A toy dog shakes its head by means of a nylon lever inside the body. Your part sits on the crankshaft and must rock that lever 6° each way, once a turn, at 88 rpm.

The lever's pivot is 10.9 mm from the shaft's axis. Its slotted ring will be made to suit your part and needs 2.8 mm of wall all round, inside a room of 9.8 mm radius about the shaft. The shaft is 3.5 mm round with a flat 1.15 mm from its axis. Seen from the left, the left crank pin stands 90° clockwise from the way that the flat faces, and your high side must point with it.

Along the shaft you have 3.6 mm between a gear's hub and the left crank. Counted from that hub, the lever lies from 0.5 to 3.5 mm. You go on from the left, before the crank.

When someone twists the head against the stopped drive, the lever presses on you with up to 153 N. Greased; 200,000 a year.

Six degrees at 10.9 mm needs a throw of 10.9 × sin 6° = 1.14 mm, so I use 1.15. A plain round eccentric gives that with no edge to catch.

Its diameter is 8 mm. On the thin side this leaves 4 − 1.15 − 1.78 = 1.07 mm between bore and rim, about the least that I want to mould and load. The lead-in thins it to 0.72 mm at the end next to the gear's hub, but only over the first 0.35 mm, where the lever doesn't bear. A larger diameter would use up the ring's room: as it is, the slotted ring's wall reaches about 8.6 mm from the shaft's axis, inside the 9.8. The slot's sides are flat, so the lever bears on a line 2.7 mm long. With 2800 MPa for the modulus of both acetal and dry nylon, the pair's is 2800 / (2 × 0.88) = 1600 MPa, and under 153 N the pressure peaks at √(153 / 2.7 × 1600 / (π × 4)) = 85 MPa. Acetal yields at about 65 MPa, and under a line contact only at some 1.7 times that, 110 MPa. So it bears the twist, with a margin of about 1.3. It also runs well in a nylon ring.

The part is 3.4 mm thick, so it has 0.1 mm free on each side. It needs no press fit, since its neighbours keep it in place. The D-shaped bore has 0.06 mm of play and slides on, and its flat lies along the throw, which points the high side with the left crank pin. A chamfered lead-in helps it find the shaft. Turned end for end the part slides on too, with its high side half a turn off, so it must go on with the lead-in first.

The model, in build123d:

```python
"""Neck cam. An eccentric that slides onto the crankshaft's flat, between the output wheel's hub and the left crank.

Z runs along the shaft toward the left, and the hub ends at Z = 2.5. The high side points to +X.
"""

import math
from build123d import *

DRAFT = 1
SHAFT_D = 3.5
SHAFT_FLAT = 1.15
SHAFT_CHAMFER = 0.35
SHAFT_GRIP = 0.06
CAM_D, CAM_THROW, CAM_LEVELS = 8, 1.15, (2.6, 6)


def post(at, d, tip, root, mode=Mode.ADD, draft=DRAFT):
    """A round post or cored hole along Z, d across at its tip and growing toward its root."""
    with Locations(Plane((*tuple(at)[:2], tip), z_dir=(0, 0, root - tip))):
        length, upright = abs(root - tip), (Align.CENTER, Align.CENTER, Align.MIN)
        if draft:
            Cone(d / 2, d / 2 + length * math.tan(math.radians(draft)), length, align=upright, mode=mode)
        else:
            Cylinder(d / 2, length, align=upright, mode=mode)


def pin(at, d, tip, root, lead=0.3, draft=0):
    """A pin along Z, with a chamfered tip."""
    neck = tip + math.copysign(lead, root - tip)
    post(at, d, neck, root, draft=draft)
    post(at, d - 2 * lead, tip, neck, draft=45)


def shaft_section(play, level):
    """The crankshaft's D, larger by play. Its flat faces +Y, square to the throw."""
    with BuildSketch(Plane.XY.offset(level)) as section:
        Circle((SHAFT_D + play) / 2)
        with Locations((0, SHAFT_FLAT + play / 2)):
            Rectangle(2 * SHAFT_D, SHAFT_D, align=(Align.CENTER, Align.MIN), mode=Mode.SUBTRACT)
    return section.sketch


def shaft_socket(play, mouth, end):
    """A hole for the crankshaft, with a lead-in that follows the D and so turns the piece into line."""
    way = math.copysign(1, end - mouth)
    extrude(shaft_section(play, mouth), amount=abs(end - mouth), dir=(0, 0, way), mode=Mode.SUBTRACT)
    loft([shaft_section(play + 2 * SHAFT_CHAMFER, mouth), shaft_section(play, mouth + way * SHAFT_CHAMFER)], ruled=True, mode=Mode.SUBTRACT)


with BuildPart() as cam:
    pin((CAM_THROW, 0), CAM_D, CAM_LEVELS[1], CAM_LEVELS[0])
    shaft_socket(SHAFT_GRIP, *CAM_LEVELS)

result = cam.part
```
